Background: on a driverless carrier, a front caster hangs from the nose of a swinging arm. This part joins the two.

Requirements, measured from the caster's swivel axis at the top of its mounting plate:
- The caster's plate is 110 mm along the arm by 135 mm across, with 11 mm holes at 80 x 105 mm for M10 screws. They can be reached only from below.
- The arm is a 15 mm upright steel plate whose middle lies 32.5 mm outboard. It stands on top of the part, with a tab 60 mm long pointing down, centred on the swivel axis lengthwise. The tab's depth will follow the part.
- The caster carries up to 2.0 kN, and its wheel trails 30 mm in any direction.
- The frame leaves 16 mm of height, screw ends included.
- Quantity: 400 a year, for dry indoor use.

The arm stands to one side of the swivel, so the pad works as a short bracket. The worst case is a wheel that trails inboard: 2.0 kN acts 30 + 25 = 55 mm from the arm's face, a moment of 110 N m. I check the section through the tab's slot as if the slot were empty. The remaining 49 mm of 10 mm plate sees 110,000/823 = 134 MPa, so S235 is enough.

Ten millimetres also gives the M10 screws a full diameter of thread. That avoids nuts above the pad, where no spanner reaches.

The outline repeats the caster's plate, with 14 mm corners. The slot is 60.6 x 15.6 mm, which leaves 0.6 mm of play for the tab. The welder can drop the pad on without measuring. Everything is laser cut from flat plate, and the threads are tapped from below after welding.

CAD program (FreeCAD, mm):

```python
"""Caster pad."""

import FreeCAD as App
import Part
from FreeCAD import Vector

KEY_L = 60
KEY_PLAY = 0.6
ROCKER_Y = 260
ROCKER_T = 15
CASTER_Y = 220
CASTER_PLATE, CASTER_R, CASTER_SCREWS, PAD_T = (110, 135), 14, (80, 105), 10  # EN 12532 top plate
SIDES = (-1, 1)


def grid(a, b):
    return [(i * a / 2, j * b / 2) for i in SIDES for j in (SIDES if b else (0,))]


def make_caster_pad():  # under the rocker arm's nose, whose tab stands in its slot
    width, length = CASTER_PLATE
    pad = Part.makeBox(width, length, PAD_T, Vector(-width / 2, -length / 2, 0))
    corners = [e for e in pad.Edges if e.BoundBox.ZLength > PAD_T / 2]
    pad = pad.makeFillet(CASTER_R, corners)

    slot_l, slot_w = KEY_L + KEY_PLAY, ROCKER_T + KEY_PLAY
    slot_y = ROCKER_Y - ROCKER_T / 2 - CASTER_Y
    slot = Part.makeBox(slot_l, slot_w, PAD_T + 2, Vector(-slot_l / 2, slot_y - slot_w / 2, -1))
    holes = [Part.makeCylinder(10 / 2, PAD_T + 2, Vector(x, y, -1)) for x, y in grid(*CASTER_SCREWS)]
    return pad.cut([slot] + holes)


result = make_caster_pad()
Part.show(result)
```
